- Connects the end of an arm's rod to the ball that forms its tip.
- Rod: carbon tube of 6 mm outside diameter, bonded. Its end lies 4 mm short of the ball's seat.
- Ball: 25 mm, with a flat seat and an M4 thread 11 mm deep. Its centre is 12 mm beyond the seat. It must unscrew for other tips.
- A small cable tie goes round the part, 6.5 mm behind the rod's end.
- Side force at the ball: up to 10 N if the arm is driven against something.
- Every gram here loads the shoulder at 0.6 m.
- Dry, sandy; two a year.

It is a small turned piece in 6061-T6, since mass at the tip costs shoulder torque. The body is 9 mm across and 17 mm long. The rod enters a 6.1 mm bore, 13 mm deep, which leaves 4 mm of solid metal below the seat.

The stud is M4, 9.5 mm long, so it ends before the ball's thread does and the ball pulls down on its seat. A relief 3 mm across lets the thread run out. That is the weakest section: even without help from the seat, 10 N × 12 mm over 2.65 mm³ is 45 MPa.

The plain outside gives the cable tie room to grip. Blue anodising covers it, with the fits masked.

CAD program (OpenSCAD, mm):

```openscad
// Tip ferrule.

$fn = 96;

ARM_ROD_D = 6;
FERRULE_L = 17;
FERRULE_BORE = 13;
FERRULE_STUD = 9.5;

eps = 0.01;
end = FERRULE_L + FERRULE_STUD;

difference() {
    rotate_extrude()
        polygon([
            [0, 0],
            [4, 0],
            [4.5, 0.5],
            [4.5, FERRULE_L],
            [1.5, FERRULE_L],
            [1.5, FERRULE_L + 1.5],
            [2, FERRULE_L + 1.5],
            [2, end - 0.5],
            [1.5, end],
            [0, end]
        ]);
    translate([0, 0, -eps])
        cylinder(d = ARM_ROD_D + 0.1, h = FERRULE_BORE + eps);
}
```
